This gear passes the swing motor's torque to a hollow reducer input, with the robot's cables running up through the middle.

Take the input's flange face as z = 0. Above it stands a 68 mm journal (h7), 14 mm long; the flange is 100 across and has six M6 threads, 12 deep, on an 86 mm circle. The motor's pinion has 27 teeth, module 1.5, 20° pressure angle, 90 mm from the gear's axis, and its teeth reach from z = −1 to 15. The turret's hub hangs over the gear at z = 18, out to a radius of 50.

Worst torque on the gear is 66 N m, in both directions, at up to 870 rpm. It runs in grease and should outlast the robot. One per robot, 300 a year.

The centre distance settles the teeth: 2 × 90/1.5 − 27 = 93. At 14 mm wide the gear stays within the pinion's 16, so a small error in height costs no contact.

The tooth force is 66/0.0698 = 950 N, or about 100 MPa of bending with a form factor of 2.2. Constant reversing makes wear the concern, so it is 16MnCr5, hobbed and case hardened. Bore and seat are ground afterwards, because hardening moves them. The teeth are thinned by 0.1 mm for backlash.

Only 4 mm is left under the hub, less than an M6 head. The six heads therefore sink into 11 mm counterbores, 6.5 deep, with 7.5 mm of steel below. At 10 kN each they hold 6 × 10 kN × 0.1 × 43 mm = 258 N m by friction, so no key is needed.

The part in build123d (millimetres):

```python
"""Centre gear."""

import math
from collections import namedtuple
from build123d import *

STOCK = 3
LEAD_IN = 0.5
DRILL_POINT = 140
CLEAR = {3: 3.4, 4: 4.5, 5: 5.5, 6: 6.6, 8: 9, 10: 11}
SINK = {4: 8, 6: 11, 8: 14, 10: 17}
UP = (0, 0, 1)
DOWN = (0, 0, -1)
MODULE = 1.5
GEAR_TEETH = 93
BACKLASH = 0.1
GEAR_H = 14
GEAR_BORE = 68
GEAR_PCD = 86
GEAR_SCREWS = 6
Bore = namedtuple("Bore", "kind spots way d depth thread pitch", defaults=(0, 0))


def drilled(d, depth, spots, way):
    return Bore("drill", spots, way, d, depth)


def sunk(d, depth, spots, way):
    return Bore("flat", spots, way, d, depth)


def tap_drill(bore):
    return round(bore.d - bore.pitch + 0.01, 1)


def point_length(d):
    return d / 2 / math.tan(math.radians(DRILL_POINT / 2))


def turned(outline, at=(0, 0, 0), way=UP):
    """The solid that an outline of (radius, height) sweeps about the line from at along way."""
    face = Face(Wire.make_polygon([(r, 0, h) for r, h in outline]))
    return Solid.revolve(face, 360, Axis.Z).moved(Plane(origin=at, z_dir=way).location)


def cutters(bores, above=STOCK + 1):
    """What the drills, taps and reamers take away."""
    out = []
    for b in bores:
        core = tap_drill(b) if b.kind == "tap" else b.d
        outline = [(0, -above), (b.d / 2, -above)]
        if b.kind == "tap":
            outline += [(b.d / 2, b.thread), (core / 2, b.thread)]
        outline += [(core / 2, b.depth), (0, b.depth + (0 if b.kind == "flat" else point_length(core)))]
        out += [turned(outline, spot, b.way) for spot in b.spots]
    return out


def polar(r, angle, centre=(0, 0)):
    return centre[0] + r * math.cos(math.radians(angle)), centre[1] + r * math.sin(math.radians(angle))


def circle_of(pcd, count, start=0, centre=(0, 0)):
    return [polar(pcd / 2, start + 360 * k / count, centre) for k in range(count)]


def at_z(z, points):
    return [(x, y, z) for x, y in points]


def lathe_piece(outline, bores=()):
    with BuildPart() as piece:
        with BuildSketch(Plane.XZ):
            Polygon(*outline, align=None)
        revolve(axis=Axis.Z)
        for bore in bores:
            add(cutters([bore], 0.01), mode=Mode.SUBTRACT)
    return piece.part


C = LEAD_IN


def tip_radius(teeth):
    return MODULE * (teeth + 2) / 2


def tooth_gaps(teeth):
    """The gaps of a 20 degree involute wheel with a tooth on +x."""
    pitch, root = MODULE * teeth / 2, MODULE * (teeth - 2.5) / 2
    base = pitch * math.cos(math.radians(20))
    involute = lambda r: math.tan(math.acos(base / r)) - math.acos(base / r)
    half = lambda r: math.degrees((math.pi * MODULE + 2 * BACKLASH) / (4 * pitch) + involute(max(r, base)) - involute(pitch))
    radii = [root + (tip_radius(teeth) + 0.3 - root) * k / 5 for k in range(6)]
    with BuildSketch() as gap:
        with BuildLine():
            flanks = [Spline([polar(r, 180 / teeth + s * half(r)) for r in radii]) for s in (-1, 1)]
            Line(flanks[0] @ 0, flanks[1] @ 0)
            Line(flanks[0] @ 1, flanks[1] @ 1)
        make_face()
    return [gap.face().rotate(Axis.Z, 360 * k / teeth) for k in range(teeth)]


GEAR_SINK = 6.5
GEAR_OUTSIDE = [(tip_radius(GEAR_TEETH) - C, 0), (tip_radius(GEAR_TEETH), C), (tip_radius(GEAR_TEETH), GEAR_H - C), (tip_radius(GEAR_TEETH) - C, GEAR_H)]
GEAR_INSIDE = [(GEAR_BORE / 2 + C, 0), (GEAR_BORE / 2, C), (GEAR_BORE / 2, GEAR_H - C), (GEAR_BORE / 2 + C, GEAR_H)]
GEAR_BORES = [sunk(SINK[6], GEAR_SINK, at_z(GEAR_H, circle_of(GEAR_PCD, GEAR_SCREWS)), DOWN), drilled(CLEAR[6], GEAR_H + 1, at_z(GEAR_H, circle_of(GEAR_PCD, GEAR_SCREWS)), DOWN)]

with BuildPart() as gear:
    add(lathe_piece(GEAR_OUTSIDE + GEAR_INSIDE[::-1], GEAR_BORES))
    extrude(tooth_gaps(GEAR_TEETH), amount=GEAR_H, dir=UP, mode=Mode.SUBTRACT)

result = gear.part
```
